A sampling boat carries two cans in an open recess in its deck. This part is the recess; it keeps spray and spilled samples out of the hull. 200 a year.

Datum: centre of the deck opening, on the deck's underside.
- The opening is 158 mm long and 186 wide, with 14 mm corners. The deck slopes 7°, higher aft.
- Each can is 142 x 85 mm, centred 44 mm to either side, and stands 127.8 mm below datum. Full, they weigh 4 kg together.
- Foam pads 8 mm thick, centred 50 mm below datum, grip the cans' ends and should be squeezed to about 6 mm.
- A drain pipe 40 mm across stands on the centreline, its top 141.8 mm below datum. A foam seal 6 mm thick lies on it, and is squeezed to 4 mm. A hollow screw with a 16 mm neck and a 38 mm flange clamps the joint from above, up to 4 mm off centre.
- Bulkheads stand 89 mm forward and 91 mm aft; foam and conduits 96 mm to each side, from 26 mm down.
- Sun and lake water.

The recess must be watertight, deep and light, so I form it in one piece from ASA sheet, with 2 mm walls. It releases from its plug by a draft of 2.6°. That draft also does a job: the well is 146.4 mm long at the floor, close round the cans, and opens to about 153.5 mm at the pads, which leaves them 5.7 mm.

A flange reaches 5 mm past the opening fore and aft and 7 mm at the sides, and follows the deck's 7° slope. It is bonded underneath; 40 N on about 4,400 mm² is 0.01 MPa.

The floor drops 8 mm into a round sump, so that water collects at the drain. Its hole is 24 mm, which lets the 16 mm neck sit 4 mm off centre any way. The sump's flat is about 46.7 mm across, just enough for the 38 mm flange at that offset. The hole is drilled in a jig after forming.

The part in build123d (millimetres):

```python
"""Can well, drawn in its place in the boat: x runs forward, y to port, z up from the keel. The brief's datum lies at (511, 0, 174.8)."""

import math
from build123d import *

WALL = 2.5
GLUE = 0.1
PLINTH_KNEE = 603
APRON_Z = 166
PLINTH_SLOPE = 7
WELL_X, WELL_L, WELL_W, WELL_R = 511, 158, 186, 14
WELL_FLOOR, WELL_DRAFT, WELL_WALL, WELL_FLANGE = 47, 2.6, 2, (5, 7)  # a tub, which keeps spray and overflow out of the hull
SUMP_D = 66
SUMP_DEPTH = 8
SUMP_HOLE = 24
SUMP_Z = WELL_FLOOR - SUMP_DEPTH
UP = (Align.CENTER, Align.CENTER, Align.MIN)


def plinth_z(x):
    return APRON_Z + max(PLINTH_KNEE - x, 0) * math.tan(math.radians(PLINTH_SLOPE))


SUMP = Location((WELL_X, 0, SUMP_Z))


def well_body(grow=0):
    """The inside of the can well, which is also its forming tool; grown, its outside."""
    top = plinth_z(WELL_X) + 20
    with BuildPart(mode=Mode.PRIVATE) as tub:
        flare = 22.5 * math.tan(math.radians(WELL_DRAFT)) + grow
        with BuildSketch(Plane.XY.offset(top)):
            with Locations((WELL_X, 0)):
                RectangleRounded(WELL_L + 2 * flare, WELL_W + 2 * flare, WELL_R + flare)
        extrude(amount=WELL_FLOOR - grow - top, taper=WELL_DRAFT)
        fillet(tub.faces().sort_by(Axis.Z)[0].edges(), 6 + grow)
        with Locations((WELL_X, 0, SUMP_Z - grow)):
            Cone(SUMP_D / 2 - SUMP_DEPTH + 0.4 * grow, SUMP_D / 2 + 0.4 * grow, SUMP_DEPTH, align=UP)
        fillet(tub.faces().sort_by(Axis.Z)[0].edges(), 4 + grow)
        fillet(tub.faces().filter_by(Plane.XY).sort_by(Axis.Z)[1].inner_wires()[0].edges(), 6 - grow)
    return tub.part


def well_rim(length, width, thickness, depth=0):
    """A slab that hangs so deep under the sloping deck round the well."""
    with BuildPart(mode=Mode.PRIVATE) as slab:
        with BuildSketch(Plane.XZ):
            Polygon(*[(x, plinth_z(WELL_X) + (WELL_X - x) * math.tan(math.radians(PLINTH_SLOPE)) - WALL - GLUE - depth - t)
                      for x, t in ((WELL_X - length / 2, 0), (WELL_X - length / 2, thickness), (WELL_X + length / 2, thickness), (WELL_X + length / 2, 0))], align=None)
        extrude(amount=width / 2, both=True)
    return slab.part


with BuildPart() as well:
    add(well_body(WELL_WALL))
    add(well_rim(WELL_L + 40, WELL_W + 40, 60, -60), mode=Mode.SUBTRACT)
    add(well_rim(WELL_L + 2 * WELL_FLANGE[0], WELL_W + 2 * WELL_FLANGE[1], WELL_WALL))
    add(well_body(), mode=Mode.SUBTRACT)
    with Locations(SUMP):
        Hole(SUMP_HOLE / 2, 2 * WELL_WALL)

result = well.part
```
